Design the bracket that holds a suspension pin on a robot's floor plate. Datum: top of the plate, directly under the pin; x along the pin, y across it.

The pin is 19.96 mm, level, 62 mm up, and is pushed in from the +x side. It must not turn. On it swings an arm whose boss is 40 mm in diameter and, with its bush flanges, 43 mm long. The arm tilts 3° each way; at each end of its travel a heel up to 20 mm thick should land flat on the bracket at height 17, between 25 and 43 mm from the pin. The plate has M8 threads at x ±28, y ±33, and 6 mm dowels standing 8 mm proud at (15, 34) and (-15, -34). In normal driving the load is up to 5 kN downward. Three per robot, 600 a year.

The pin is loaded in the middle, so I hold it on both sides with a fork. The gap is 43.4 mm, which leaves the boss 0.4 mm of play. At 76 mm overall each lug is 16.3 mm wide, and 5 kN presses on the bores with 5,000/(2 x 16.3 x 20) = 7.7 MPa. Aluminium carries that easily and mills fast, so the seat is sawn from 6061-T6 and milled.

The base is 90 mm long and 17 mm thick, so its top is the landing face for the heels. The M8 heads, 13 mm across at x ±28, leave 43 mm between them for the 20 mm heel. Dowel holes of 6.05 mm place the seat while the screws only clamp.

The lugs are 40 mm wide with round tops and 3 mm fillets at the foot. An M6 thread down through the +x lug takes a set screw that stops the pin turning. The bore has a 0.5 mm lead-in on that side.

CAD program (build123d, mm):

```python
"""Pivot seat. The origin is on the pin's axis, 62 mm above the top of the floor plate."""

from build123d import *

def corners(x, y):
    return [(x, y), (-x, y), (-x, -y), (x, -y)]


CLEAR = {3: 3.4, 4: 4.5, 5: 5.5, 6: 6.6, 8: 9}  # ISO 273, medium
LEAD_IN = 0.5
PILOT_PLAY = 0.05
DOWEL_D = 6
DOWEL_SLIP = DOWEL_D + PILOT_PLAY
GROUND = 25
FLOOR_T = 8
FLOOR_Z = GROUND + FLOOR_T
PIVOT_Z = 95
PIN_D = 20
BOSS_L = 40
BUSH_FLANGE = 1.5
SEAT_W, SEAT_L, SEAT_BASE, SEAT_LUG, SEAT_SCREWS = 76, 90, 17, 40, corners(28, 33)
SEAT_H, SEAT_DOWELS = PIVOT_Z - FLOOR_Z, [(15, 34), (-15, -34)]
FORK_GAP = BOSS_L + 2 * BUSH_FLANGE + 0.4
SET_SCREW_X = 30


def rod(d, z0, z1, at=((0, 0),), mode=Mode.ADD):
    with Locations(*[(x, y, (z0 + z1) / 2) for x, y in at]):
        Cylinder(d / 2, abs(z1 - z0), mode=mode)


def bore(d, z0, z1, at=((0, 0),)):
    rod(d, z0, z1, at, Mode.SUBTRACT)


def block(x0, x1, y0, y1, z0, z1, mode=Mode.ADD):
    with Locations(((x0 + x1) / 2, (y0 + y1) / 2, (z0 + z1) / 2)):
        Box(abs(x1 - x0), abs(y1 - y0), abs(z1 - z0), mode=mode)


def seat_outline():
    """The extruded section of the seat, about the pin."""
    with BuildSketch(Plane.YZ) as section:
        with Locations((0, -SEAT_H)):
            Rectangle(SEAT_L, SEAT_BASE, align=(Align.CENTER, Align.MIN))
            Rectangle(SEAT_LUG, SEAT_H, align=(Align.CENTER, Align.MIN))
        fillet(section.vertices().group_by(Axis.Y)[1].sort_by(Axis.X)[1:3], 3)
        Circle(SEAT_LUG / 2)
    return section.sketch


with BuildPart() as seat:
    extrude(seat_outline(), SEAT_W / 2, both=True)
    block(-FORK_GAP / 2, FORK_GAP / 2, -SEAT_L, SEAT_L, SEAT_BASE - SEAT_H, SEAT_LUG, Mode.SUBTRACT)
    Cylinder(PIN_D / 2, SEAT_W, rotation=(0, 90, 0), mode=Mode.SUBTRACT)
    chamfer(seat.faces().sort_by(Axis.X)[-1].inner_wires()[0].edges(), LEAD_IN)
    bore(CLEAR[8], -SEAT_H, 0, SEAT_SCREWS)
    bore(DOWEL_SLIP, -SEAT_H, 0, SEAT_DOWELS)
    bore(6, 0, SEAT_LUG, [(SET_SCREW_X, 0)])

result = seat.part
```
